Please design the body of a small hanging toy figure. One limb carries it, hinged at the hip pin; take that pin's axis as datum.

- The limb ends in a tongue 2.5 mm thick and 5.5 mm wide, rounded about the pin. Its full 5.5 mm square section starts 5.3 mm from the axis.
- The pin is held on both sides of the tongue. Its 3.0 mm journal has a flat 1.1 mm from the axis and ends in a shoulder 1.55 mm past the tongue's mid-plane. From there a 2.2 mm square tenon runs 1.2 mm to a head. The other head sits 2.75 mm from the mid-plane on the far side.
- The limb must swing at least 105° either way, then stop. Someone may force that stop with 0.32 N·m, or tug the limb with 10 N.
- One plain face takes an 18 mm round sticker.

Keep it under 5 g and within 40 mm along the pin. We need 50 a year from desktop filament printers, without supports, for indoor use.

The sticker sets the broad face and the forced stop sets the hinge. I choose a hexagon, 22 mm across flats and 30.5 mm across corners. Its 1.1 mm top plate leaves a flat that takes a 21.8 mm circle.

A 5.5 mm square lug carries the fork. The slot is 3.1 mm wide, so the tongue has 0.3 mm a side and the cheeks are 1.2 mm, which suits the tenon. One cheek has a 2.4 mm square hole, the other a 3.2 mm round one with a lead-in for the pin.

The slot's floor lies 4.8 mm behind the axis. The tongue's flank meets its edge at 120°, and 0.32 N·m becomes 67 N there. At 3.6 mm it would be 89 N.

It is printed in PLA with 45% infill. Lug and body share one flush face, which lies on the bed, so the slot stands open and needs no support. Four small notches mark the lug's edges near its root.

The part in FreeCAD (millimetres):

```python
"""Body. Origin on the hip pin; the lug points to -y, the top plate lies toward +x."""

import math

import FreeCAD as App
import Part
from FreeCAD import Vector

BAR = 5.5  # square section of the limb and the lug
END_RADIUS = 0.3  # on the ends of the cheeks
TONGUE = 2.5  # thickness of the limb's tongue
SIDE_PLAY = 0.3  # between the tongue and each cheek
SLOT = TONGUE + 2 * SIDE_PLAY
HIP_FLOOR = 4.8  # pin to the slot's floor, whose edges are the stops: deep, as the whole limb levers on them
SLOT_RADIUS = 0.2  # in the slot's corners
LEAD_IN = 0.3  # at fork mouths and where a pin enters a hole
PUSH_PLAY = 0.2
CHEEK_HOLE = 3.2  # in the far cheek
TENON = 2.2  # square: it keeps the pin's flat to the side, away from the load
MORTISE = TENON + PUSH_PLAY  # in the near cheek
BODY_CORNERS = 30.5  # across the corners, along the pins
BODY_FLATS = 22  # across the flats, along the lug
BODY_CENTRE = 21.8  # from the hip pin
BODY_RADIUS = 0.5
PLATE = 1.1
PLATE_LEDGE = 0.2
PLATE_CHAMFER = 0.3
LUG_END = 2.8  # pin to the lug's square end
NOTCH_AT = 8.1  # from the hip pin: a small notch in each edge of the lug, near its root
NOTCH_D, NOTCH_LENGTH = 0.8, 1


def prism(points, x, length):
    """A prism along +x from an outline of (y, z) points."""
    corners = [Vector(x, y, z) for y, z in points]
    return Part.Face(Part.makePolygon(corners + corners[:1])).extrude(Vector(length, 0, 0))


def fork_slot(floor, end):
    """A fork's slot about its pin, open toward -y, with a lead-in at the mouth."""
    half = [(floor, SLOT / 2), (LEAD_IN - end, SLOT / 2), (-end, SLOT / 2 + LEAD_IN)]
    slot = prism([(y, -z) for y, z in half] + half[::-1], -BAR / 2, BAR)
    corners = [e for e in slot.Edges if e.BoundBox.XLength > 0.1 and e.CenterOfMass.y > floor - 0.01]
    return slot.makeFillet(SLOT_RADIUS, corners)


def entry(piece, diameter):
    """The rim of a hole along z on the far side, from which the pin comes."""
    rims = [e for e in piece.Edges if isinstance(e.Curve, Part.Circle) and abs(e.Curve.Radius - diameter / 2) < 0.01]
    low = min(e.CenterOfMass.z for e in rims)
    return [e for e in rims if e.CenterOfMass.z < low + 0.01]


def body_hexagon(x, thickness, ledge=0):
    """The body's hexagon, symmetric about the lug, widened all round by the ledge."""
    slope = math.atan2(BODY_CORNERS / 4, BODY_FLATS / 2)
    flat = BODY_FLATS / 2 + ledge
    tip = BODY_CORNERS / 2 + ledge / math.cos(slope)
    side = tip - flat * math.tan(slope)
    half = [(flat, side), (0, tip), (-flat, side)]
    points = half + [(-y, -z) for y, z in half]
    hexagon = prism([(BODY_CENTRE + y, z) for y, z in points], x, thickness)
    return hexagon.makeFillet(BODY_RADIUS + ledge, [e for e in hexagon.Edges if e.BoundBox.XLength > 0.1])


body = body_hexagon(-BAR / 2, BAR)

# Top plate
plate = body_hexagon(BAR / 2, PLATE, PLATE_LEDGE)
plate = plate.makeChamfer(PLATE_CHAMFER, [e for e in plate.Edges if e.CenterOfMass.x > BAR / 2 + PLATE - 0.01])

# Lug, flush with the underside
lug = Part.makeBox(BAR, LUG_END + BODY_CENTRE, BAR, Vector(-BAR / 2, -LUG_END, -BAR / 2))
lug = lug.makeFillet(
    END_RADIUS,
    [e for e in lug.Edges if e.BoundBox.XLength > 0.1 and e.CenterOfMass.y < -LUG_END + 0.01],
)
body = body.multiFuse([plate, lug]).removeSplitter()

# Notches
for x in (-BAR / 2, BAR / 2):
    for z in (-BAR / 2, BAR / 2):
        start = Vector(x - NOTCH_LENGTH, NOTCH_AT, z)
        body = body.cut(Part.makeCylinder(NOTCH_D / 2, 2 * NOTCH_LENGTH, start, Vector(1, 0, 0)))

# Fork: a mortise in the near cheek, a round hole in the far one
body = body.cut(fork_slot(HIP_FLOOR, LUG_END))
body = body.cut(Part.makeBox(MORTISE, MORTISE, BAR / 2, Vector(-MORTISE / 2, -MORTISE / 2, 0)))
body = body.cut(Part.makeCylinder(CHEEK_HOLE / 2, BAR / 2, Vector(0, 0, -BAR / 2)))
body = body.removeSplitter()
body = body.makeChamfer(LEAD_IN, entry(body, CHEEK_HOLE))

result = body
Part.show(result)
```
